A drone's arm folds about an upright pivot pin. Friction must hold it wherever it is left, so springs press on the moving half of the hinge. This part carries their force through the fixed half.
- Datum: the arm's axis; heights upward along the pin.
- Pin: shoulder of 6 mm.
- Moving half: a plastic bush whose 12 mm flange faces up at 8.2 mm.
- Fixed half: an aluminium cheek from 10 to 16.4 mm, with a reamed 8 mm hole round the pin.
- Springs: discs of 12.5 mm outside and 6.2 mm inside, whose inner edge rests at 17.96 mm and pushes down with 1 kN.
- The pin must stay centred in the cheek, and the force must keep coming through as the bush wears.
- The arm swings 120° by hand, in damp fertiliser salt.
- 900 a year.

The force has to pass a cheek that must not take any of it. So the part is a sleeve that slides in the cheek's hole: 7.95 mm outside for the 8 mm hole, and 6 mm inside for the pin, which it also centres.

It is 9.76 mm long, from the bush's flange to the springs, and stands 1.56 mm out of the cheek, so the springs never touch the cheek and can follow the wear.

A 12 mm flange at the foot spreads 1 kN over 85 mm², or 12 MPa, which suits a plastic bush; the bare 8 mm sleeve would press with 47. The flange is 1.2 mm thick and clears the cheek by 0.6 mm.

Stainless steel 303 turns well, resists the salt far better than plain steel and takes the springs' narrow edge. Both ends of the sliding surface are accessible to the lathe in one chucking.

CAD program (CadQuery, mm):

```python
"""Thrust sleeve. Its flange stands on z = 0, which lies 8.2 mm above the arm's axis. It slides in the fork's upper cheek and passes the disc springs' 1 kN to the knuckle, whose friction holds a folded arm with about 1.3 N m.

The pivot's nut sets the springs: it is run up until the play is gone, and then 160 degrees further."""

import cadquery as cq

PIVOT_D = 6
PIVOT_HEAD_Z = 21
KNUCKLE_Z = (-9, 7.2)
BUSH_FLANGE_T = 1
BUSH_D, BUSH_FLANGE_D, THRUST_FLANGE_T = 8, 12, 1.2
DISC_SPRING, DISC_SPRING_CONE = (12.5, 6.2, 0.7), 0.12  # DIN 2093 A 12.5, whose cone is 0.3 high when free

SPRING_PAIR_H = 2 * DISC_SPRING[2] + DISC_SPRING_CONE
THRUST_Z, SPRING_STACK_Z = KNUCKLE_Z[1] + BUSH_FLANGE_T, PIVOT_HEAD_Z - SPRING_PAIR_H
THRUST_L, THRUST_BORE = SPRING_STACK_Z - SPRING_PAIR_H - THRUST_Z, PIVOT_D
THRUST_SIDE = [(BUSH_D / 2 - 0.3, THRUST_L), (BUSH_D / 2 - 0.025, THRUST_L - 0.3), (BUSH_D / 2 - 0.025, THRUST_FLANGE_T), (BUSH_FLANGE_D / 2, THRUST_FLANGE_T), (BUSH_FLANGE_D / 2, 0)]
points = [(THRUST_BORE / 2, THRUST_L), *THRUST_SIDE, (THRUST_BORE / 2, 0)]

result = cq.Workplane("XZ").polyline(points).close().revolve(360, (0, 0, 0), (0, 1, 0))
```
